Last-ditch stop for a robot's shoulder. When the crushable buffer has used its stroke, the arm's neck should land on this block.

The block sits on a flat, upright casting face with two M10 threads, one above the other, 30 mm apart. Zero is midway between them; x runs forward, y up, z out of the face. The shoulder axis is square to the face, through x 113, y 161. Round it turns a drum of 161 mm radius at mid-length, which tapers to 159 mm near the face and whose end comes within 3 mm of it. The neck is a 244 mm cylinder standing out from the drum, its centreline 127 mm from the face, and it should be caught when it points backward and 20° below level. A rib's flank is at x 28 and a casting rim at y −39.

The drive can push with 1,900 N·m. We need 60 a year.

The neck is round and its centreline is 127 mm from the face, so near the face its flank curves away. A thin block would let it pass. I stand the block 32 mm out; there the neck's half-width is √(122² − 95²) = 76.5 mm, and its underside meets the block's outer top edge at the wanted angle.

The block is 28 mm wide and 66 high, with a small toe at the foot of its rear side. Its upper front corner passes the drum by about 3 mm.

It is milled from 6061-T6 bar, a single outline with two counterbored holes. The contact is 162 mm out along the neck, so the drive pushes with 1,900 / 0.162 = 11.7 kN, mostly downward. Shared by two M10 of 58 mm², that is 100 MPa of shear. The neck's curved flank also presses the block against the face. The heads are sunk 12 mm, so the neck touches only the block.

The part in CadQuery (millimetres):

```python
"""Stop block. The drum's neck meets it at the end of the rear buffer's stroke."""

import cadquery as cq

CLEAR = {3: 3.4, 4: 4.5, 5: 5.5, 6: 6.6, 8: 9, 10: 11, 12: 13.5}

STOP_BLOCK = (28, 32, 66)
STOP_SCREW_SPAN = 30
STOP_TOE = 15

x, y = STOP_BLOCK[0] / 2, STOP_BLOCK[2] / 2

block = (
    cq.Workplane("XY")
    .polyline([(x, -y), (x, y), (-x, y), (-x, STOP_TOE - y), (-x - STOP_TOE, STOP_TOE - y), (-x - STOP_TOE, -y)])
    .close()
    .extrude(STOP_BLOCK[1])
)

# outer corners, then the inner one
block = block.edges("|Z and (>X or <X or >Y)").fillet(2)
block = (
    block.edges("|Z")
    .edges(cq.selectors.NearestToPointSelector((-x, STOP_TOE - y, STOP_BLOCK[1] / 2)))
    .fillet(7.5)
)

result = (
    block.faces(">Z")
    .workplane(origin=(0, 0, STOP_BLOCK[1]))
    .pushPoints([(0, way * STOP_SCREW_SPAN / 2) for way in (1, -1)])
    .cboreHole(CLEAR[10], 17, 12)
)
```
